Under the foam of a gym seat lies a stiff board. From below it rests on a steel plate, 170 × 135 mm, and four M8 screws come up through that plate on a 130 × 110 mm pattern. The user, up to 150 kg, straddles a post at one end of the seat, so the finished pad may be 300 mm wide at its free end but only 180 mm at the post, and 350 mm long. A 1 mm cloth cover wraps round the board, and 16 mm of its hem is fixed underneath with 8 mm staples. Indoors, 300 a year.

Staples and the screws' nuts both have to hold, which points to plywood. At 12 mm it is thicker than the 8 mm staples, and it takes tee nuts from above, whose barrels reach 9.5 mm down without coming through. The four holes are 9.8 mm for those barrels and stay more than 35 mm from the edge, clear of the hem.

The board overhangs the plate by 79 mm at the free end. Half the user's weight, spread over that overhang, gives about 5 MPa, little for plywood.

The outline is 328 mm long and tapers toward the post, so that the thighs pass it. The corners have a radius of about 39 mm, which lets the cloth stretch round them, and the board is 1 mm small all round for the cover. It is routed, which suits the curved outline without a press tool.

The model, in CadQuery:

```python
"""Seat board."""

import cadquery as cq

SEAT_PAD = (330, 285, 160)
SEAT_PAD_R = 40
SEAT_PITCH = (130, 110)
BOARD = 12
COVER = 1
TEE_NUT_BARREL = (9.8, 11)

length, front, rear = SEAT_PAD
d = TEE_NUT_BARREL[0]

result = (
    cq.Workplane("XY")
    .polyline([
        (-length / 2, -front / 2),
        (length / 2, -rear / 2),
        (length / 2, rear / 2),
        (-length / 2, front / 2),
    ])
    .close()
    .offset2D(-COVER)
    .extrude(BOARD)
    .edges("|Z")
    .fillet(SEAT_PAD_R - COVER)
    .faces(">Z")
    .workplane(origin=(0, 0, 0))
    .rarray(*SEAT_PITCH, 2, 2)
    .hole(d)
)
```
